Needed: the small gear of a compound pair in a steering servo's reduction, 3,000 a year. Heights are from the shim it rests on.

- It turns on a fixed, hardened 1.5 mm pin, at up to 3,320 rpm in grease.
- It drives a steel wheel of 41 teeth, module 0.3, 20°, no shift, from 0 to 1.8 mm high. Axes 7.79 mm apart; reduction 4.1 to 1.
- It carries a wheel 1.1 mm thick at 2.0 to 3.1 mm, which drives it. That wheel's hole may be shaped to suit.
- A fixed bush ends at 3.2 mm, and the pair needs about 0.1 mm of end play.
- Torque: 0.19 N m in short stalls, in both directions. The wheel must never slip on it.

At stall the teeth carry 0.19 N m on a 1.5 mm radius, about 127 N, on a small gear with a 1.5 mm pin through it. The root is therefore the concern. Ten teeth with a 0.5 module shift raise it to 2.55 mm, which leaves 0.51 mm of wall over the 1.53 mm bore; unshifted it would be 0.36 mm. So much shift sharpens the tips, and they are cut back by 0.15 module.

16MnCr5 is hobbed soft, then case-hardened, for hard flanks over a tough core.

The teeth run the full 3.1 mm. Over the top 1.1 mm they are turned down to 3.2 mm and form a stub spline for the wheel. One hobbing pass thus makes both gear and joint, and the wheel rests on a shoulder at 2.0 mm. The end of the stub is tapered to start the press fit.

The bore is reamed before hardening and lapped once the wheel is on, as pressing may close it.

CAD program (build123d, mm):

```python
"""Second pinion."""

from math import acos, cos, degrees, pi, radians, sin, tan
from typing import NamedTuple
from build123d import *

BOSS_Z = 23.9
LEAD_IN, EDGE = 0.3, 0.15


class Teeth(NamedTuple):
    """Involute spur teeth. shift and topping are in modules, backlash in millimetres off the tooth."""
    module: float
    count: int
    shift: float
    topping: float = 0
    backlash: float = 0.01

    @property
    def pitch_d(self):
        return self.module * self.count

    @property
    def tip_d(self):
        return self.module * (self.count + 2 + 2 * self.shift - 2 * self.topping)

    @property
    def root_d(self):
        return self.module * (self.count - 2.5 + 2 * self.shift)


PRESSURE_ANGLE = 20
PINION_2 = Teeth(0.3, 10, 0.5, 0.15)
STUB_2_D = 3.2


def polar(centre, radius, angle):
    return centre[0] + radius * cos(radians(angle)), centre[1] + radius * sin(radians(angle))


SHIM_T = 0.1
WHEEL_2_T = 1.1
WHEEL_3_T = 1.8
WHEEL_GAP = 0.2
WHEEL_Z = BOSS_Z + SHIM_T
WHEEL_2_Z = WHEEL_Z + WHEEL_3_T + WHEEL_GAP
PINION_H = WHEEL_2_Z + WHEEL_2_T - WHEEL_Z
PIN_D = 1.5
PIN_PLAY = 0.03
GEAR_BORE = PIN_D + PIN_PLAY  # too fine to grind: reamed soft, and lapped at the bench once its wheel is on


def level(z):
    return Plane.XY.offset(z)


def flank(teeth, tip_d=None, grow=0.0):
    """Radius and half angle of a tooth at its root, and at the foot, middle and tip of its involute."""
    alpha = radians(PRESSURE_ANGLE)
    base = teeth.pitch_d / 2 * cos(alpha)
    thick = teeth.module * (pi / 2 + 2 * teeth.shift * tan(alpha)) - teeth.backlash + grow
    half = lambda r: degrees(thick / teeth.pitch_d + tan(alpha) - alpha - tan(acos(base / r)) + acos(base / r))
    root, tip = (teeth.root_d + grow) / 2, ((tip_d or teeth.tip_d) + grow) / 2
    foot = max(base, root)
    return [(root, half(foot))] + [(r, half(r)) for r in (foot, (foot + tip) / 2, tip)]


def gear_sketch(teeth, z, tip_d=None, grow=0.0):
    """The toothed outline at height z, with a tooth on +X."""
    root, foot, middle, tip = flank(teeth, tip_d, grow)
    pitch = 360 / teeth.count
    with BuildSketch(level(z)) as outline:
        with BuildLine():
            for k in range(teeth.count):
                at = lambda point, side, turn=0: polar((0, 0), point[0], (k + turn) * pitch + side * point[1])
                for side in (-1, 1):
                    ThreePointArc(at(foot, side), at(middle, side), at(tip, side))
                    if foot[0] > root[0]:
                        Line(at(root, side), at(foot, side))
                ThreePointArc(at(tip, -1), at(tip, 0), at(tip, 1))
                ThreePointArc(at(root, 1), at(root, 0, 0.5), at(root, -1, 1))
        make_face()
    return outline.sketch


def half_section(*points):
    """A turned piece's section from (diameter, height) points, to revolve about Z."""
    with BuildSketch(Plane.XZ) as section:
        with BuildLine():
            Polyline(*[(d / 2, z) for d, z in points], close=True)
        make_face()
    return section.sketch


def bore_section(d, mouth, floor, lead=EDGE):
    """A bore from mouth to floor with its lead-in chamfer."""
    way = 1 if floor > mouth else -1
    return half_section((0, mouth), (d + 2 * lead, mouth), (d, mouth + way * lead), (d, floor), (0, floor))


teeth = PINION_2
height = PINION_H
stub_d = STUB_2_D
stub_l = WHEEL_2_T
way = 1

end, beyond = height if way > 0 else 0, 2 * teeth.tip_d
shoulder = end - way * stub_l
with BuildPart() as pinion:
    extrude(gear_sketch(teeth, 0), height)
    revolve(half_section((stub_d - LEAD_IN, end), (stub_d, end - way * LEAD_IN), (stub_d, shoulder), (beyond, shoulder), (beyond, end)), Axis.Z, mode=Mode.SUBTRACT)
    revolve(bore_section(GEAR_BORE, 0, height), Axis.Z, mode=Mode.SUBTRACT)

result = pinion.part
```
